The floor of a delivery robot's chassis carries a 13 kg battery and a 5 kg electronics box, and is slid in from the front, ready fitted, between uprights 260 mm apart. With the frame's rear end as datum, it rests on 30 mm wide crossmembers at 15, 452 and 927 mm, with M6 threads 60 mm either side of the centreline; the battery stands on two stiff tubes that run from 34 to 426 mm, 95 mm off centre, with M6 threads at 110 and 350 mm; and the box stands on four M5 rubber mounts at 508 and 876 mm, 100 mm off centre. Bumps triple the weight, a separate cover keeps the spray off, and 60 are built a year.

A flat plate is enough here, because the heavy load hardly bends it. The battery's tubes end 4 and 11 mm from the crossmembers, so they press almost directly on these. The box's mounts stand 56 and 51 mm from a crossmember's middle. In a bump two of them bring 75 N, or 4.2 N m, which gives about 48 MPa beside the opening.

So I take 1.9 mm aluminium, laser cut and anodised, 942 × 256 mm. That leaves 2 mm to the uprights on each side while it slides in.

Two openings of 300 × 110 mm save a third of a kilogram. The M6 screws get 7 mm holes, as frame and tubes are never quite true. The rubber mounts screw into clinch nuts, so the box can be fitted from above with nobody holding a nut underneath.

The part in build123d (millimetres):

```python
"""Belly plate. x points forward, and x = 0 lies 462 mm ahead of the frame's rear end; z = 0 is the underside."""

from build123d import *

SHEET = 1.9
CLINCH_HOLE = {3: 4.2, 4: 5.4, 5: 6.4}
SIDES = (-1, 1)
TUBE = 30
FRAME_X = (-462, 480)
TIE_SCREW_Y = 60
TIE_X = (FRAME_X[0] + TUBE / 2, -10, FRAME_X[1] - TUBE / 2)
BELLY_W = 256
BATTERY_X = -232
DRAWER_SCREWS = (183, 95)
GUIDE_SCREW_X = 120
BOX_X = 230
MOUNT_SPOTS = [(a * 184, b * 100) for a in SIDES for b in SIDES]


def corners_of(x, y):
    return [(a * x, b * y) for a in SIDES for b in SIDES]


RAIL_L = FRAME_X[1] - FRAME_X[0]
BELLY_SPOTS = [(x, s * TIE_SCREW_Y) for x in TIE_X for s in SIDES]
DRAWER_SPOTS, GUIDE_SPOTS = ([(BATTERY_X + x, y) for x, y in corners_of(reach, DRAWER_SCREWS[1])] for reach in (DRAWER_SCREWS[0], GUIDE_SCREW_X))

holes = [(*p, 7) for p in BELLY_SPOTS + GUIDE_SPOTS] + [(BOX_X + x, y, CLINCH_HOLE[5]) for x, y in MOUNT_SPOTS]
with BuildPart() as part:
    with BuildSketch():
        with Locations((sum(FRAME_X) / 2, 0)):
            RectangleRounded(RAIL_L, BELLY_W, 5)
        with Locations((BATTERY_X, 0), (BOX_X, 0)):
            RectangleRounded(300, 110, 25, mode=Mode.SUBTRACT)
        for x, y, d in holes:
            with Locations((x, y)):
                Circle(d / 2, mode=Mode.SUBTRACT)
    extrude(amount=SHEET)

result = part.part
```
